A wardrobe needs a top board that ties two sides, 1,320 mm apart, to two partitions below it. Take the middle of its front edge as datum. The partitions are centred 222.5 mm to each side, and the back sheets lie 547 mm behind. All four uprights have bolts 69 and 453 mm back and 8 mm dowels 101 and 421 mm back. An 18 mm cornice lies along the front of the upper face and is screwed from below, 25 mm back, at the middle and 600 mm to each side. Two wall brackets stand on the upper face, 445 mm to each side, with screws 483 and 515 mm back; each takes a 100 N pull, 40 mm above the board. The upper face is above eye level, and the underside is seen when the doors are open. We build 10,000 wardrobes a year.

The underside is seen and the upper face isn't, so the cams that lock the top to the sides are bored from above. They are 15 mm across and 12 mm deep in 15 mm foil-faced MDF, centred 34 mm from each end.

The partitions pull up against the underside, which has 5 mm holes for their bolts and 8 mm holes for their dowels. Three countersunk holes let the cornice screws finish flush below.

A bracket pulled 40 mm above the board tries to lift its front screw. If that screw takes it alone, the pull is 100 × 40 / 64 = 63 N. Its 5 mm hole is 12 mm deep and leaves the underside whole. The front is sawn 1 mm back for edge band.

The model, in FreeCAD:

```python
"""Top."""

import FreeCAD as App
import Part
from FreeCAD import Vector

WIDTH = 1350
DEPTH = 547
BOARD = 15
BAND = 1
INNER = WIDTH - 2 * BOARD
BAY = (INNER - 2 * BOARD) / 3
BAY_PITCH = BAY + BOARD
PARTITION_X = BAY_PITCH / 2
CORNICE_SCREWS = [(i * 600, 25) for i in (-1, 0, 1)]
GRID, SET_BACK, SYSTEM_D, BLIND = 32, 37, 5, 12
ROW_Y = (SET_BACK, SET_BACK + 14 * GRID)
CAM_D = 15
CAM_BACK = 34
CAM_BELOW = 4.5
BOLT_BORE = 8
DOWEL_D = 8
EDGE_BORE_L = 20
CAM_Y = (ROW_Y[0] + GRID, ROW_Y[1] - GRID)
DOWEL_Y = (CAM_Y[0] + GRID, CAM_Y[1] - GRID)
CLEAR_D = 4
SINK_D = 7.2
BRACKET_FIX_Y = (DEPTH - 2 * GRID, DEPTH - GRID)
BOTH = (-1, 1)

UP = Vector(0, 0, 1)
DOWN = Vector(0, 0, -1)


def drill(points, d, depth, axis):
    """Flat-bottomed holes along an axis, from points on a face."""
    return [Part.makeCylinder(d / 2, depth, p, axis) for p in points]


top = Part.makeBox(INNER, DEPTH - BAND, BOARD, Vector(-INNER / 2, BAND, 0))

# Cam, bolt and dowel bores at both ends
cams = [Vector(s * (INNER / 2 - CAM_BACK), y, BOARD) for s in BOTH for y in CAM_Y]
top = top.cut(drill(cams, CAM_D, BOARD / 2 + CAM_BELOW, DOWN))
for s in BOTH:
    inward = Vector(-s, 0, 0)
    top = top.cut(drill([Vector(s * INNER / 2, y, BOARD / 2) for y in CAM_Y], BOLT_BORE, CAM_BACK, inward))
    top = top.cut(drill([Vector(s * INNER / 2, y, BOARD / 2) for y in DOWEL_Y], DOWEL_D, EDGE_BORE_L, inward))

# Holes for two bolts and two dowels at each partition
top = top.cut(drill([Vector(s * PARTITION_X, y, 0) for s in BOTH for y in CAM_Y], SYSTEM_D, BLIND, UP))
top = top.cut(drill([Vector(s * PARTITION_X, y, 0) for s in BOTH for y in DOWEL_Y], DOWEL_D, BLIND, UP))

# Clearance holes for countersunk wood screws, from below
screws = [Vector(x, y, 0) for x, y in CORNICE_SCREWS]
top = top.cut(drill(screws, CLEAR_D, BOARD, UP))
top = top.cut([Part.makeCone(SINK_D / 2, 0, SINK_D / 2, p, UP) for p in screws])

brackets = [Vector(s * BAY_PITCH, y, BOARD) for s in BOTH for y in BRACKET_FIX_Y]
top = top.cut(drill(brackets, SYSTEM_D, BLIND, DOWN))

result = top
Part.show(result)
```
